Here is the pinion shaft that turns the tool in a robot's wrist. It drives a 40-tooth face wheel at 8:1, with the axes at right angles and 19.9 mm apart.

Zero is the rear face of its main bearing; the wheel lies forward.
- Main bearing, double-row angular-contact, 15 × 35 × 15.9 mm, at 0–15.9.
- Needle bearing, 22 mm bore, at 36–52, already in the housing when the shaft goes in from behind.
- Wheel axis at 119. Its teeth cross the pinion at 68–83, and their pitch plane is 9 mm from the pinion's axis. They suit a left-hand pinion of 36 mm lead.
- Drive gear, 12 mm bore, at −16 to 0, with a 4 × 4 × 12 key, washer and M5 end screw.

Peak: 60 N m at the wheel, both ways, in oil. We can't grind hardened flanks or cut conical teeth. Yearly need: 1,500.

Eight to one against 40 teeth means five teeth. With a 36 mm lead they form a five-start thread, which a lathe can chase on a plain cylinder. No conical gear cutter is needed.

The teeth slide as much as they roll, so they must be hard. I use 16MnCr5, case-hardened after chasing. The bearing seats are then ground true to the teeth, and the flanks only polished.

The pitch diameter is 18 mm and the tip 21.6 mm, so the teeth pass through the 22 mm needle bearing on assembly. They run from 62 to 86 mm and cover the wheel's band at both ends. The 22 mm journal behind them has a 0.5 mm chamfer on both edges. The front one, at 52 mm, leads it into the needles: the teeth are still in the bearing then, but let the shaft sit (22 − 21.6) / 2 = 0.2 mm off centre, where a square edge would catch.

At peak the pinion carries 60 / 8 = 7.5 N m, or 830 N at its pitch radius. The spiral turns that into 830 × π × 18 / 36 = 1.3 kN along the shaft. It goes into the double-row bearing: one way against the step up to 22 mm, the other way through the drive gear and the end screw. The rear seat has a keyway and an M5 thread, with only 6 − 2.5 − 2.5 = 1 mm of steel between them. The case would make that wall brittle right through, so both are masked before carburising.

The model, in build123d:

```python
"""Turn pinion. Z = 0 is the wheel's axis and +Z is forward; the rear face of the main bearing, the brief's zero, is at Z = -119."""

import math
from functools import cache
from typing import NamedTuple
from build123d import *

class Holes(NamedTuple):
    """Like holes in the face that looks toward side. kind: through, blind, tap, tap through, ream or ream through. seat, rise: a spot face and the metal above it. sink: a countersink's diameter."""
    side: str
    level: float
    spots: list
    d: float
    depth: float
    kind: str = "through"
    seat: float = 0
    rise: float = 0
    sink: float = 0


class Bore(NamedTuple):
    """A stepped seat: (diameter, depth) from the widest on, with a lead-in at its mouth."""
    side: str
    level: float
    spots: list
    steps: list
    lead: float = 0.5


class Pocket(NamedTuple):
    """A milled floor at level, within an outline of (u, v, radius) corners, under rise of metal."""
    side: str
    level: float
    corners: list
    rise: float


class Key(NamedTuple):
    """A DIN 6885 key on the +X side of a shaft of diameter d, sunk by depth."""
    d: float
    width: float
    height: float
    length: float
    depth: float

    @property
    def top(self):
        return self.d / 2 - self.depth + self.height + 0.2


def polar(radius, angle, about=(0, 0)):
    return about[0] + radius * math.cos(math.radians(angle)), about[1] + radius * math.sin(math.radians(angle))


def oblong(u0, u1, v0, v1, radius=0):
    return [(u0, v0, radius), (u1, v0, radius), (u1, v1, radius), (u0, v1, radius)]


def stepped(start, *steps):
    """(diameter, z) points of a shaft or bore that runs from start through (diameter, end) steps."""
    ends = [start, *(z for _, z in steps)]
    return [p for (d, z), before in zip(steps, ends) for p in ((d, before), (d, z))]


CENTRE = [(0, 0)]
DRAFT = 2
EDGE = 0.5
LIGHT_PRESS = 0.02
SEAT = 0.01
PITCH = {3: 0.5, 4: 0.7, 5: 0.8, 6: 1, 8: 1.25, 10: 1.5, 12: 1.75, 16: 2}
KEY_25, KEY_15, KEY_12, KEY_10 = Key(25, 6, 4, 12, 2.5), Key(15, 5, 5, 10, 3), Key(12, 4, 4, 12, 2.5), Key(10, 3, 3, 10, 1.8)
KEY_SEATS = {"lay": [(KEY_15, 152)], "hollow": [(KEY_25, 141), (KEY_25, 648.5)], "central": [(KEY_10, 123), (KEY_10, 663.8)], "turn": [(KEY_12, -127)]}
INPUT_X = {"bend": -149, "turn": -135}
GEAR_FLOOR = -119
KEY_SEATS["bend"] = [(KEY_12, INPUT_X["bend"] + 8)]
STARTS, LEAD, PINION_PITCH_D, PINION_TIP, PINION_ROOT, PINION_FLANK, PINION_TEETH = 5, 36, 18, 21.6, 14, 25, (-57, -33)
PINION_GROOVE_AT = {"bend": -44, "turn": -43.96}  # where a groove passes the key's side


def pinion_shaft(which):
    return stepped(INPUT_X[which] + 0.5, (12 + LIGHT_PRESS, GEAR_FLOOR + 0.2), (15 + SEAT, GEAR_FLOOR + 15.9), (22, -67), (PINION_ROOT - 0.4, PINION_TEETH[0]), (PINION_TIP, PINION_TEETH[1]))


WAYS = {"+X": (1, 0, 0), "-X": (-1, 0, 0), "+Y": (0, 1, 0), "-Y": (0, -1, 0), "+Z": (0, 0, 1), "-Z": (0, 0, -1)}


def point(side, level, at=(0, 0)):
    """(u, v) is (y, z) on an X face, (x, z) on a Y face and (x, y) on a Z face."""
    return {"X": (level, at[0], at[1]), "Y": (at[0], level, at[1]), "Z": (at[0], at[1], level)}[side[1]]


def facing(side, level=0, at=(0, 0), turn=0):
    return Plane(point(side, level, at), x_dir=WAYS["+Y" if side[1] == "X" else "+X"], z_dir=WAYS[side]).location * Location((0, 0, 0), (0, 0, turn))


def corner_arcs(corners):
    """Anticlockwise round (u, v, radius) corners: each one's point, or the start, middle and end of its arc."""
    if sum(a[0] * b[1] - a[1] * b[0] for a, b in zip([corners[-1], *corners], corners)) < 0:
        corners = corners[::-1]
    bends = []
    for before, here, after in zip([corners[-1], *corners], corners, [*corners[1:], corners[0]]):
        at, radius = Vector(*here[:2]), here[2] if len(here) > 2 else 0
        a, b = (Vector(*before[:2]) - at).normalized(), (Vector(*after[:2]) - at).normalized()
        if radius:
            half = math.acos(a.dot(b)) / 2
            bends.append((at + a * (radius / math.tan(half)), at + (a + b).normalized() * (radius / math.sin(half) - radius), at + b * (radius / math.tan(half))))
        else:
            bends.append((at,))
    return bends


def outline(corners):
    bends, edges = corner_arcs(corners), []
    for bend, following in zip(bends, [*bends[1:], bends[0]]):
        if len(bend) > 1:
            edges.append(Edge.make_three_point_arc(*bend))
        if (following[0] - bend[-1]).length > 1e-6:
            edges.append(Edge.make_line(bend[-1], following[0]))
    return Face(Wire(edges))


def prism(axis, corners, start, end, draft=DRAFT, edge=0):
    """An outline extruded along an axis, narrowing by draft, its far edge rounded."""
    side = ("+" if end > start else "-") + axis
    face = outline([(p[0], -p[1] if side in ("-X", "+Y", "-Z") else p[1], *p[2:]) for p in corners])
    way = Vector(0, 0, abs(end - start))
    solid = Solid.extrude_taper(face, way, draft) if draft else Solid.extrude(face, way)
    if edge:
        solid = solid.fillet(edge, solid.edges().group_by(Axis.Z)[-1])
    return solid.moved(facing(side, start))


def spun(corners, side="+Z", at=(0, 0)):
    """A (radius, height, corner radius) section revolved about an axis."""
    return Solid.revolve(Plane.XZ * outline(corners), 360, Axis.Z).moved(facing(side, 0, at))


def section(outside, inside=(), edge=EDGE, sharp=()):
    """The (radius, z) half section of a turned piece; its square outer corners are chamfered, but for the sharp diameters."""
    ring = [(d / 2, z) for d, z in outside]
    (_, low), (_, high) = outside[0], outside[-1]
    if not inside:
        ring += [(0, high), (0, low)]
    else:
        ring += [(0, high), (0, inside[-1][1])] * (inside[-1][1] < high) + [(d / 2, z) for d, z in reversed(inside)] + [(0, inside[0][1]), (0, low)] * (inside[0][1] > low)
    points = []
    for before, here, after in zip([ring[-1], *ring], ring, [*ring[1:], ring[0]]):
        a, b = Vector(*before) - Vector(*here), Vector(*after) - Vector(*here)
        if edge and here[0] and 2 * here[0] not in sharp and abs(a.dot(b)) < 1e-9 and a.cross(b).Z < 0 and min(a.length, b.length) > 2.7 * edge:
            points += [(here[0] + edge * v.X / v.length, here[1] + edge * v.Y / v.length) for v in (a, b)]
        else:
            points.append(here)
    return points


def turned(outside, inside=(), edge=EDGE, sharp=()):
    return Plane.XZ * outline(section(outside, inside, edge, sharp))


def drilled(holes):
    """The drill's diameter, and how deep its full diameter goes."""
    if holes.kind.startswith("tap"):
        return round(holes.d - PITCH[holes.d] + 0.01, 1), holes.depth + 2 * PITCH[holes.d] * (holes.kind == "tap")
    if holes.kind.startswith("ream"):
        return round(holes.d) - 0.2, holes.depth + 1.5 * (holes.kind == "ream")
    return holes.d, holes.depth


def cutters(feature):
    if isinstance(feature, Pocket):
        return [prism(feature.side[1], feature.corners, feature.level, feature.level + feature.rise * sum(WAYS[feature.side]), 0)]
    if isinstance(feature, Bore):
        rim = [(d / 2, -z) for d, z in stepped(0, *feature.steps)]
        if feature.lead:
            rim[:1] = [(rim[0][0] + feature.lead, 0), (rim[0][0], -feature.lead)]
        tip = rim[-1][1]
    else:
        (drill, deep), blind = drilled(feature), feature.kind in ("blind", "tap", "ream")
        rim = [(feature.seat / 2, feature.rise), (feature.seat / 2, 0)] * bool(feature.seat) + [(feature.d / 2, 0), (feature.d / 2, -feature.depth)]
        if feature.sink:
            rim[-2:-1] = [(feature.sink / 2, 0), (feature.d / 2, (feature.d - feature.sink) / 2)]
        rim += [(drill / 2, -feature.depth), (drill / 2, -deep)] * (deep > feature.depth)
        tip = -deep - 0.3 * drill * blind
    tool = spun([(0, rim[0][1]), *rim, (0, tip)])
    return [tool.moved(facing(feature.side, feature.level, at)) for at in feature.spots]


def listed(feature):
    return feature if isinstance(feature, list) else [feature]


def machine(*features):
    """Cuts holes, bores and pockets from the piece that is being built."""
    for kind in (Pocket, Bore, Holes):
        if tools := [tool for feature in features for one in listed(feature) if isinstance(one, kind) for tool in cutters(one)]:
            add(tools, mode=Mode.SUBTRACT)


def key_seat(key, z):
    return Pocket("+X", key.d / 2 - key.depth, oblong(-key.width / 2, key.width / 2, z - key.length / 2, z + key.length / 2, key.width / 2), key.depth + 0.2)


def key_seats(shaft):
    return [key_seat(*seat) for seat in KEY_SEATS[shaft]]


@cache
def hypoid_pinion(which, hand):
    start, end = PINION_TEETH
    step, edges = 360 / STARTS, []
    flank = [(d / 2, step / 4 + (d - PINION_PITCH_D) / 2 * math.tan(math.radians(PINION_FLANK)) * 360 / LEAD) for d in (PINION_ROOT, (PINION_ROOT + PINION_TIP) / 2, PINION_TIP)]
    for k in range(STARTS):
        groove = k * step + hand * (start - PINION_GROOVE_AT[which]) * 360 / LEAD
        down, up = [polar(r, groove - a) for r, a in reversed(flank)], [polar(r, groove + a) for r, a in flank]
        edges += [Edge.make_three_point_arc(*down), Edge.make_three_point_arc(down[2], polar(PINION_ROOT / 2, groove), up[0]), Edge.make_three_point_arc(*up),
                  Edge.make_three_point_arc(up[2], polar(PINION_TIP / 2, groove + step / 2), polar(PINION_TIP / 2, groove + step - flank[2][1]))]
    with BuildPart() as p:
        revolve(turned(pinion_shaft(which)[:-2], sharp=[PINION_ROOT - 0.4]))  # the journal's front chamfer leads it into the needles
        add(Solid.extrude_linear_with_rotation(Face(Wire(edges)), (0, 0, 0), (0, 0, end - start), hand * 360 * (end - start) / LEAD).moved(Location((0, 0, start))))
        machine(key_seats(which), end_tap(pinion_shaft(which)[0][1]))
    return p.part


def end_tap(z):
    return Holes("-Z", z, CENTRE, 5, 11.5, "tap")


result = hypoid_pinion('turn', -1)
```
